- Ends the quarter turn of an actuator shaft by meeting one fixed screw at each end.
- Datum: shaft axis, at the shoulder the part stands on; z up, mm.
- Shaft: ten-tooth involute spline, module 3, pressure angle 20 degrees, shifted by 0.5 module, its teeth thinned by 0.7, cut down to Ø30, with two flats 26 apart.
- Screws: M10, flat tips, parallel, 19.5 either side of the axis at z 5.5. Their tips stand 13 short of the axis; each is adjusted for 5 degrees either way.
- Above: a bush flange, Ø35, at z 14, in a Ø37 recess. The part runs under it with slight play.
- Around: a horizontal bore of radius 37.5, its axis at z -19.5. For service the shaft must turn right round.
- Torque 133 Nm, with a knock at every stroke.
- Greased; 10,000 a year.

With 19.5 mm of lever the screws push back with about 7 kN, so the faces must be hard. The shape is one outline with a splined hole, which suits pressing and sintering in steel, then hardening; nothing is machined.

The lobe has two faces a quarter turn apart, each crowned to R20. Over the 5 degrees of setting, the contact stays within 0.7 mm of the screw's axis, so the screw is hardly bent. The lobe is 9 mm high. A Ø36 hub goes on up to 13.7 and leaves 0.3 mm under the bush.

The lobe's far corners would hit the roof of the bore on a full turn, so they are bevelled by 2.2 mm and clear it by 0.7 mm. A conical bevel would end in a flat only over the last 0.3 mm of radius, and along the rest of its rim the punch would have a feather edge. So each corner has two ramps instead, which fall along its two edges to a flat at the corner. Each ramp is level across its edge for at least 0.5 mm, so the punch's edge is square there, or within 6 degrees of it. The spline's roots have R0.5 fillets, because cracks would start from sharp corners there.

The model, in FreeCAD:

```python
"""Stop cam."""

import FreeCAD as App
import Part
from FreeCAD import Vector
from math import acos, atan2, cos, degrees, pi, radians, sin, sqrt, tan

SPOT_Z = 85
BUSH_FLANGE = (35, 1.5)
STOP_Y = 19.5
MODULE, TEETH, SHIFT, PRESSURE_ANGLE = 3, 10, 0.5, 20
THINNING = 0.7
PITCH_RADIUS = MODULE * TEETH / 2
TIP_RADIUS, ROOT_RADIUS = 18.75, PITCH_RADIUS - MODULE * (1.25 - SHIFT)  # of the shaft's full teeth, before they are cut down to the spline
TEETH_Z = (32, 69.5)
SPLINE = 30
SPLINE_FLATS = 26
END_FLOAT = 0.3
CAM_HUB, CAM_LOBE, CAM_LOBE_HEIGHT, CAM_HEIGHT = 36, 45, 9, SPOT_Z - BUSH_FLANGE[1] - END_FLOAT - TEETH_Z[1]
CAM_FACE, CAM_CROWN, CAM_PLAY = 13, 20, 0.1  # crowned faces meet the middle of the screws' tips at any setting
CAM_BEVEL, SIDE_RAMP, OUT_RAMP = 2.2, (6, 12), (19.3, 22)  # the lobe's corners are bevelled to pass the bore, so that the shaft can turn right round; ramps are (start, end)
CAM_FILLET = 0.5  # at the roots of its spline
ORIGIN, Y_AXIS, Z_AXIS = Vector(0, 0, 0), Vector(0, 1, 0), Vector(0, 0, 1)


def polar(radius, angle):
    return Vector(radius * cos(radians(angle)), radius * sin(radians(angle)), 0)


def line(start, end):
    return Part.LineSegment(start, end).toShape()


def arc(start, centre, end):
    """The shorter arc about a centre."""
    middle = (start + end) * 0.5 - centre
    middle.normalize()
    return Part.Arc(start, centre + middle * (start - centre).Length, end).toShape()


def cam_tooth(clipped=False):
    """A tooth of the hole, next to the gap about +X; a clipped one also ends at a flat, which faces -18 degrees."""
    alpha = radians(PRESSURE_ANGLE)
    thinning = THINNING - 2 * CAM_PLAY
    base, involute = PITCH_RADIUS * cos(alpha), lambda a: tan(a) - a
    at_base = (pi / 2 - 2 * SHIFT * tan(alpha) + thinning / MODULE) / TEETH - involute(alpha)
    radii = [base + (TIP_RADIUS + 0.3 - base) * (k / 6) ** 1.5 for k in range(7)]
    flank = [polar(r, degrees(at_base + involute(acos(base / r)))) for r in radii]
    root = polar(ROOT_RADIUS, 0.55 * degrees(at_base))
    curve = Part.BSplineCurve()
    curve.interpolate(flank)
    first, last = curve.FirstParameter, curve.LastParameter
    tip, middle = SPLINE / 2 + 0.4, 180 / TEETH

    def point_and_normal(u):
        point, along = curve.getD1(u)
        along.normalize()
        return point, Vector(-along.y, along.x, 0)

    def across(point):
        """The point mirrored about the middle of the tooth."""
        return polar(point.Length, 2 * middle - degrees(atan2(point.y, point.x)))

    # The root's arc is tangent to the flank
    start, normal = point_and_normal(first)
    chord = root - start
    root_centre = start + normal * (chord.dot(chord) / (2 * chord.dot(normal)))

    def side(reach, limit):
        """The root and the flank up to its fillet, the fillet's start and its centre, which reaches the limit."""
        low, high = first, last
        for _ in range(60):
            u = (low + high) / 2
            point, normal = point_and_normal(u)
            centre = point + normal * CAM_FILLET
            if reach(centre) < limit:
                low = u
            else:
                high = u
        return [arc(root, root_centre, start), curve.toShape(first, u)], point, centre

    inner = tip - CAM_FILLET
    edges, point, centre = side(lambda c: c.Length, inner)
    end = centre * (tip / inner)
    edges.append(arc(point, centre, end))
    far = [e.mirror(ORIGIN, polar(1, middle + 90)) for e in reversed(edges)]
    far_end = across(end)

    if clipped:
        facing, along = polar(1, -middle), polar(1, 90 - middle)
        depth = SPLINE_FLATS / 2 + 2 * CAM_PLAY - CAM_FILLET
        edges, point, centre = side(lambda c: c.dot(facing), depth)
        corner = facing * depth + along * sqrt(inner**2 - depth**2)
        flat_start, flat_end = centre + facing * CAM_FILLET, corner + facing * CAM_FILLET
        end = corner * (tip / inner)
        edges += [arc(point, centre, flat_start), line(flat_start, flat_end), arc(flat_end, corner, end)]

    edges += [arc(end, ORIGIN, far_end)] + far + [line(across(root), root)]
    return Part.Face(Part.Wire(edges)).extrude(Vector(0, 0, CAM_HEIGHT))


def cam_lobe():
    """A lobe with two crowned faces, a quarter turn apart, which meet the side stop screws."""
    lobe, hub = CAM_LOBE / 2, CAM_HUB / 2
    crown = Vector(CAM_CROWN - CAM_FACE, STOP_Y, 0)
    # Fillets of 0.5 at the corners and of 2 at the hub
    corner_y = lobe - 0.5
    corner = Vector(crown.x - sqrt((CAM_CROWN - 0.5) ** 2 - (corner_y - crown.y) ** 2), corner_y, 0)
    distance = crown.Length
    towards = crown * (1 / distance)
    a = ((hub + 2) ** 2 - (CAM_CROWN + 2) ** 2 + distance**2) / (2 * distance)
    neck = towards * a + Vector(-towards.y, towards.x, 0) * sqrt((hub + 2) ** 2 - a**2)

    top = Vector(0, lobe, 0)
    corner_start = Vector(corner.x, lobe, 0)
    crown_start = crown + (corner - crown) * (CAM_CROWN / (CAM_CROWN - 0.5))
    crown_end = crown + (neck - crown) * (CAM_CROWN / (CAM_CROWN + 2))
    neck_end = neck * (hub / (hub + 2))
    half = [
        line(top, corner_start),
        arc(corner_start, corner, crown_start),
        arc(crown_start, crown, crown_end),
        arc(crown_end, neck, neck_end),
        line(neck_end, ORIGIN),
    ]
    other = [e.mirror(ORIGIN, Vector(1, -1, 0)) for e in reversed(half)]
    outline = Part.Wire(half + other + [arc(Vector(lobe, 0, 0), ORIGIN, top)])
    return Part.Face(outline).extrude(Vector(0, 0, CAM_LOBE_HEIGHT))


def above_ramp(along, start, end, across):
    """All that lies above a ramp, which falls from start to end along one edge of the lobe and is level across it."""
    top, flat = CAM_LOBE_HEIGHT, CAM_LOBE_HEIGHT - CAM_BEVEL
    outline = [(start, top), (end, flat), (CAM_LOBE, flat), (CAM_LOBE, top), (start, top)]
    points = [along * reach + Vector(0, 0, z) for reach, z in outline]
    return Part.Face(Part.makePolygon(points)).extrude(across * CAM_LOBE)


def cam_hole():
    """The core and the teeth of a hole that fits the flanks and the flats of the shaft's spline."""
    tooth, clipped = cam_tooth(), cam_tooth(clipped=True)
    width = SPLINE_FLATS + 4 * CAM_PLAY
    core = Part.makeCylinder(ROOT_RADIUS + 0.7, CAM_HEIGHT)
    core = core.multiFuse([tooth.rotated(ORIGIN, Z_AXIS, angle) for angle in (72, 252)])
    core = core.common(Part.makeBox(CAM_HUB, width, CAM_HEIGHT, Vector(-CAM_HUB / 2, -width / 2, 0)))
    teeth = [tooth.rotated(ORIGIN, Z_AXIS, angle) for angle in (0, 144, 180, 324)]
    for angle in (108, 288):
        turned = clipped.rotated(ORIGIN, Z_AXIS, angle)
        flipped = turned.rotated(ORIGIN, Y_AXIS, 180).translated(Vector(0, 0, CAM_HEIGHT))
        teeth += [turned, flipped]
    return [core] + teeth


cam = cam_lobe()
# Two ramps bevel each corner; they are level across the lobe's edges, which spares the punch a feather edge
for side, out in ((Vector(-1, 0, 0), Vector(0, 1, 0)), (Vector(0, -1, 0), Vector(1, 0, 0))):
    bevel = above_ramp(side, *SIDE_RAMP, out).common(above_ramp(out, *OUT_RAMP, side))
    cam = cam.cut(bevel)
cam = cam.fuse(Part.makeCylinder(CAM_HUB / 2, CAM_HEIGHT)).removeSplitter()
for piece in cam_hole():
    cam = cam.cut(piece)

result = cam.removeSplitter()
Part.show(result)
```
